A cart's drive axle comes with two sealed 25 x 52 x 15 mm bearings already pressed on and spaced apart, and needs a housing that holds them in the wall of the drive bracket. Taking the wall's inner face as zero and counting toward the wheel, the wall is 12 mm thick with a 70 mm bore and four M8 threads at 41 mm to either side of the axis and 15 mm up and down; the bearings lie from 4 to 19 and from 44 to 59 mm, the wheel's inner face is at 69, and the axle must go in and come out from the wheel's side. The outer bearing carries up to 1.9 kN and the inner 1.0 kN, indoors and dry, and 120 housings are needed a year.

Everything here is round about one axis, so it is turned, in free-cutting 11SMnPb30. It starts as solid 110 mm bar and is drilled out first, since hollow bar of this size is stocked only in other steels. Only the four screw holes are drilled afterwards, in a jig.

The 52 mm seat is open toward the wheel. At the far end a lip with a 46 mm bore stops the first outer ring at 4 mm. A 55 mm groove, 2.15 wide, starts at 59 and takes a circlip that holds the second, so the axle comes out with no press.

A 69.96 mm spigot centres the housing in the wall's 70 mm bore. The flange is 104 across and 10 thick, with 9 mm holes. Behind it the body is 70 mm across: 9 mm of wall round the bearings, 7.5 at the groove, and 2 mm free beside the screw heads. It ends at 64, which leaves 5 mm to the turning wheel.

CAD program (CadQuery, mm):

```python
"""Bearing housing. z runs from the wall's inner face toward the wheel, and y points up on the cart."""

import cadquery as cq

BRACKET_T = 12
CHEEK_X = 186
HOUSING_D, HOUSING_FLANGE, HOUSING_FLANGE_T, HOUSING_L, HOUSING_LIP = 70, 104, 10, 64, 4
HOUSING_SCREWS = [(y, z) for y in (-41, 41) for z in (-15, 15)]  # the cart's y and z, which are the housing's x and y
BEARING_D = 52
BEARING_W = 15
SPACER_L = 25
BEARING_X = (CHEEK_X + HOUSING_LIP, CHEEK_X + HOUSING_LIP + BEARING_W + SPACER_L)
BORE_GROOVE = (55, 2.15)
FIT = 0.02  # step of the press and slip fits
CLEAR = {3: 3.4, 4: 4.5, 5: 5.5, 6: 6.6, 8: 9, 10: 11}
LEAD = 0.5


def drill(points, z, d, depth):
    return cq.Workplane("XY").workplane(offset=z).pushPoints(points).circle(d / 2).extrude(depth)


def turned(profile):
    """A round piece about z from its half section of (radius, z)."""
    return cq.Workplane("XZ").polyline(profile).close().revolve(360, (0, 0), (0, 1))


pilot, r, seat, flange = HOUSING_D / 2 - FIT, HOUSING_D / 2, BEARING_D / 2, BRACKET_T + HOUSING_FLANGE_T
housing = (
    turned([(seat - 3, 0), (pilot - LEAD, 0), (pilot, LEAD), (pilot, BRACKET_T), (HOUSING_FLANGE / 2, BRACKET_T), (HOUSING_FLANGE / 2, flange),
            (r, flange), (r, HOUSING_L - LEAD), (r - LEAD, HOUSING_L), (seat + LEAD, HOUSING_L), (seat, HOUSING_L - LEAD), (seat, HOUSING_LIP), (seat - 3, HOUSING_LIP)])
    .cut(drill([(0, 0)], BEARING_X[1] + BEARING_W - CHEEK_X, *BORE_GROOVE))
    .cut(drill(HOUSING_SCREWS, BRACKET_T, CLEAR[8], HOUSING_FLANGE_T))
)

result = housing
```
